- Carries a two-headed laboratory pump on one foot and houses its wiring joints.
- Datum: underside, mid-width; y runs from the motor's middle to the cable end.
- The foot, 57.15 x 15.2 mm, stands on top at y = -33. It takes #8-32 screws from below at x = ±17.5 and 3.175 mm dowels at ±24.5.
- A push on the pump makes 13 N m about the foot's edge.
- Two #8-32 screws at x = ±31.355, y = -20.7 hold the base down, driven from above past a motor 57.15 wide.
- Leads come down at y = -15 (plug 15 x 5.3) and y = -33 (plug 9 x 5.3). Their sockets, 16 x 8 x 11 and 10 x 8 x 11, lie inside.
- An M12 cable gland leaves at the back.
- A cover 46 x 66 x 2.28 mm, its corners rounded to 6, closes the underside. It is centred at y = -12.5 and held by four M2.5 screws, 34 apart in x and 56 in y.
- Liquid may drip at y = -44 to -49. The unit may be rolled 30 degrees toward +x.
- 300 a year.

I mill it from 6061 bar; pockets on several sides and 300 a year don't justify a casting. It is 69.85 wide and 22.2 thick. That gives a wiring bay 17.5 deep under a 4.7 mm roof, with slots of 17 x 9 and 11 x 9 to pass the plugs.

The foot's screws take 13 N m / 7.6 mm, shared by two: about 860 N each. Their counterbores stop 14.3 up, which leaves 7.9 mm of metal under the heads.

The hold-down screws sit in notches open to the sides, on seats 7.5 high, so a straight key passes beside the motor. Ahead of y = -43 the top slopes down at 40 degrees, so drips run off forwards. A gutter along the +x side of the bay drains its low corner through the back. A recess 2.5 deep lets a cover lie inside the underside.

CAD program (CadQuery, mm):

```python
"""Base."""

from math import radians, tan
import cadquery as cq


class Thread:
    def __init__(self, name, d, pitch, drill, clear):
        self.name, self.d, self.pitch, self.drill, self.clear = name, d, pitch, drill, clear


INCH = 25.4
LEAD = 0.3  # lead-in chamfer of the dowel holes
POINT = 118  # drill point
REAM_STOCK, REAM_SHORT = 0.15, 0.6  # on the diameter, and under a reamer
RUN_OUT = 2  # pitches of drilled hole under a blind thread
NO8 = Thread("#8-32", 4.17, 0.794, 3.4, 4.5)
M2_5 = Thread("M2.5", 2.5, 0.45, 2.05, 2.9)
M12 = Thread("M12x1.5", 12, 1.5, 10.5, 12.2)
NO8_BORE = 7.5  # counterbore of the #8 heads
DOWEL_D = INCH / 8
DOWEL_IN = 5.5
DOWEL_PRESS = DOWEL_D - 0.02
MOTOR_L = 50.8
MOTOR_LEAD_Y = -15
UPRIGHT_T = 15.2
FOOT_SCREW_X = 17.5
FOOT_DOWEL_X = 24.5
BASE_W, BASE_T, BASE_FRONT, BASE_BACK, BASE_NOSE_H, BASE_SLOPE = 69.85, 22.2, -63.5, 24, 5, 40
MOUNT_SPAN, MOUNT_Y, MOUNT_SEAT, NOTCH_W = 62.71, -20.7, 7.5, 8
UPRIGHT_Y = -(MOTOR_L + UPRIGHT_T) / 2
FOOT_SEAT = 14.3
CHANNEL_W, CHANNEL_H, CHANNEL_FRONT, CHANNEL_BACK, CHANNEL_R = 22, 17.5, -39, 14, 6
BAY_W, BAY_L, BAY_Y = 40, 35, -8.5  # for the leads' plugs
GUTTER_X, GUTTER_W, GUTTER_H = 21.5, 4, 5  # drains the bay's low corner through the back of the base
LEAD_WAY_W, MOTOR_WAY_L, SENSOR_WAY_L = 9, 17, 11  # the leads' plugs pass through
FLOOR_W = 46
FLOOR_L = 66
FLOOR_R = 6
FLOOR_PLAY = 0.25
FLOOR_Y = (CHANNEL_FRONT + CHANNEL_BACK) / 2
FLOOR_SCREWS, FLOOR_SEAT_H, FLOOR_THREAD_L = (34, 56), 2.5, 7
SIDES = (-1, 1)


def on_back(y, z=0):
    """A workplane that looks down, for holes that go up into the base."""
    return cq.Workplane(cq.Plane((0, y, z), (1, 0, 0), (0, 0, -1)))


def pocket(w, l, h, r, y):
    """A rounded pocket, up from the bottom of the base."""
    return (
        cq.Workplane(origin=(0, y, 0))
        .box(w, l, h, centered=(True, True, False))
        .edges("|Z")
        .fillet(r)
    )


def drilled(mouth, d, depth):
    """A blind hole that ends in the drill's point, under a mouth of the given profile."""
    tip = depth + d / 2 / tan(radians(POINT / 2))
    return (
        cq.Workplane("XZ")
        .polyline([(0, 0), *mouth, (d / 2, -depth), (0, -tip)])
        .close()
        .revolve(360, (0, 0), (0, 1))
        .val()
    )


def tapped(thread, depth):
    """A blind thread over its tap drill."""
    r = thread.d / 2
    mouth = [(r, 0), (r, -depth), (thread.drill / 2, -depth)]
    return drilled(mouth, thread.drill, depth + RUN_OUT * thread.pitch)


def reamed(d, depth):
    """A blind dowel hole: the reamer stops short of the drill's point."""
    drill = round(d - REAM_STOCK, 1)
    mouth = [(d / 2 + LEAD, 0), (d / 2, -LEAD), (d / 2, -depth), (drill / 2, -depth)]
    return drilled(mouth, drill, depth + REAM_SHORT)


knee = BASE_FRONT + (BASE_T - BASE_NOSE_H) / tan(radians(BASE_SLOPE))
base = (
    cq.Workplane("YZ")
    .polyline([(BASE_FRONT, 0), (BASE_BACK, 0), (BASE_BACK, BASE_T), (knee, BASE_T), (BASE_FRONT, BASE_NOSE_H)])
    .close()
    .extrude(BASE_W / 2, both=True)
)

# notches for two #8-32 mounting screws
notches = (
    cq.Workplane(origin=(0, 0, MOUNT_SEAT))
    .pushPoints([(s * (MOUNT_SPAN + NOTCH_W) / 2, MOUNT_Y) for s in SIDES])
    .slot2D(2 * NOTCH_W, NOTCH_W)
    .extrude(BASE_T)
)
mount_holes = (
    cq.Workplane()
    .pushPoints([(s * MOUNT_SPAN / 2, MOUNT_Y) for s in SIDES])
    .circle(NO8.clear / 2)
    .extrude(MOUNT_SEAT)
)
base = base.cut(notches).cut(mount_holes)

# seat of the bottom cover
base = base.cut(pocket(FLOOR_W + 2 * FLOOR_PLAY, FLOOR_L + 2 * FLOOR_PLAY, FLOOR_SEAT_H, FLOOR_R, FLOOR_Y))

# wiring channel
base = base.cut(pocket(CHANNEL_W, CHANNEL_BACK - CHANNEL_FRONT, CHANNEL_H, CHANNEL_R, FLOOR_Y))
base = base.cut(pocket(BAY_W, BAY_L, CHANNEL_H, CHANNEL_R, BAY_Y))
gutter = (
    cq.Workplane(origin=(GUTTER_X, (BAY_Y + BASE_BACK) / 2, 0))
    .slot2D(BASE_BACK - BAY_Y + GUTTER_W, GUTTER_W, 90)
    .extrude(GUTTER_H)
)
base = base.cut(gutter)

# ways for the leads of sensor and motor
for y, length in ((UPRIGHT_Y, SENSOR_WAY_L), (MOTOR_LEAD_Y, MOTOR_WAY_L)):
    way = (
        cq.Workplane(origin=(0, y + (length - LEAD_WAY_W) / 2, CHANNEL_H))
        .slot2D(length, LEAD_WAY_W, 90)
        .extrude(BASE_T - CHANNEL_H)
    )
    base = base.cut(way)

floor_thread = tapped(M2_5, FLOOR_THREAD_L)
base = base.cut(
    on_back(FLOOR_Y, FLOOR_SEAT_H)
    .rarray(*FLOOR_SCREWS, 2, 2)
    .eachpoint(lambda loc: floor_thread.moved(loc), True)
)
base = (
    base.copyWorkplane(on_back(UPRIGHT_Y))
    .pushPoints([(s * FOOT_SCREW_X, 0) for s in SIDES])
    .cboreHole(NO8.clear, NO8_BORE, FOOT_SEAT, BASE_T)
)
dowel_hole = reamed(DOWEL_PRESS, DOWEL_IN)
base = base.cut(
    cq.Workplane(origin=(0, UPRIGHT_Y, BASE_T))
    .pushPoints([(s * FOOT_DOWEL_X, 0) for s in SIDES])
    .eachpoint(lambda loc: dowel_hole.moved(loc), True)
)
base = base.cut(
    cq.Workplane("XZ", origin=(0, BASE_BACK, BASE_T / 2))
    .circle(M12.d / 2)
    .extrude(BASE_BACK - CHANNEL_BACK + CHANNEL_R)
)

result = base
```
